- Job: hold a wheelchair's large plastic base shell at the right height on a post, while one screw fastens the deck panel above it.
- Datum: the post's top face. The post is a hexagon, 8 mm across flats, with an M5 thread.
- The shell's wall is 4 mm thick and lies from 2 to 6 mm above the datum. Its hole is 10 mm wide, and hole positions vary a little from shell to shell.
- The deck is of ABS, and its underside lies 6 mm above the datum. An M5 countersunk screw comes down through the deck into the post.
- Load: about 500 N of screw clamping, which must not squeeze the shell.
- Dry interior, occasional spills.
- 240 a year.

The post measures only 9.2 mm over its corners, so it would slip through the shell's 10 mm hole. The sleeve therefore needs a flange: 24 mm across and 2 mm thick, which puts the shell at its height.

Above the flange a 9 mm spigot passes through the hole with 0.5 mm of room all round, enough for a hole that is slightly off. The spigot is 4.3 mm high, 0.3 mm more than the wall. At the wall's own 4 mm it would be too short: a wall only 0.1 mm too thick would keep the deck off the metal and take the screw's force itself. The extra height allows for walls up to 0.2 mm too thick and lifts the deck by 0.3 mm, so a wall of just 4 mm has that much play between flange and deck. The deck lands on metal, and the screw's force runs through spigot and flange into the post instead of through the plastic.

The bore is 5.5 mm for the M5 screw. The spigot's end face, inside its 0.5 mm chamfer, is 26.5 mm², so 500 N presses on the deck with 19 MPa. That is under half of the 40 MPa or so at which ABS yields, but ABS creeps under a lasting load, so some of the clamping will fade.

All surfaces are round about one axis, so it is turned from 6061 bar and cut off, with no second set-up.

The model, in build123d:

```python
"""Post sleeve."""

import math
from build123d import *

SHELL_WALL = 4
POST_SPIGOT_L = SHELL_WALL + 0.3  # so that a wall up to 0.2 too thick stays clear of the deck
POST_SEAT_R, POST_SEAT_T, POST_SPIGOT_R = 12, 2, 4.5  # the flanged sleeves that the shell rests on
CLEAR = {3: 3.4, 4: 4.5, 5: 5.5, 6: 6.6, 8: 9}  # ISO 273 medium


def sin(a):
    return math.sin(math.radians(a))


def tan(a):
    return math.tan(math.radians(a))


def outline(*corners):
    """A face through corners (x, y) or (x, y, radius)."""
    points, arcs = [Vector(c[0], c[1]) for c in corners], []
    for k, (c, p) in enumerate(zip(corners, points)):
        a, b = (points[k - 1] - p).normalized(), (points[(k + 1) % len(points)] - p).normalized()
        r, half = (c[2] if len(c) > 2 else 0), a.get_angle(b) / 2
        arcs.append((p + a * (r / tan(half)), p + (a + b).normalized() * (r / sin(half) - r), p + b * (r / tan(half))) if r else (p, None, p))
    edges = []
    for (start, mid, end), following in zip(arcs, arcs[1:] + arcs[:1]):
        edges += [Edge.make_three_point_arc(start, mid, end)] if mid is not None else []
        edges += [Edge.make_line(end, following[0])] if (following[0] - end).length > 1e-6 else []
    return upward(Face(Wire(edges)))


def upward(face):
    return face if face.normal_at().Z > 0 else -face


def turned(*corners, mode=Mode.ADD):
    """Revolves corners (radius, z) about Z; a third number chamfers that corner, a negative one rounds it."""
    out = []
    for k, c in enumerate(corners):
        if len(c) > 2 and c[2] > 0:
            out += [tuple(Vector(c[:2]) + (Vector(n[:2]) - Vector(c[:2])).normalized() * c[2])[:2] for n in (corners[k - 1], corners[(k + 1) % len(corners)])]
        else:
            out.append((c[0], c[1], -c[2]) if len(c) > 2 else c)
    revolve(outline(*out).moved(Plane.XZ.location), axis=Axis.Z, mode=mode)


with BuildPart() as sleeve:
    turned((CLEAR[5] / 2, 0), (POST_SEAT_R, 0), (POST_SEAT_R, POST_SEAT_T, 0.5), (POST_SPIGOT_R, POST_SEAT_T), (POST_SPIGOT_R, POST_SEAT_T + POST_SPIGOT_L, 0.5), (CLEAR[5] / 2, POST_SEAT_T + POST_SPIGOT_L))

result = sleeve.part
```
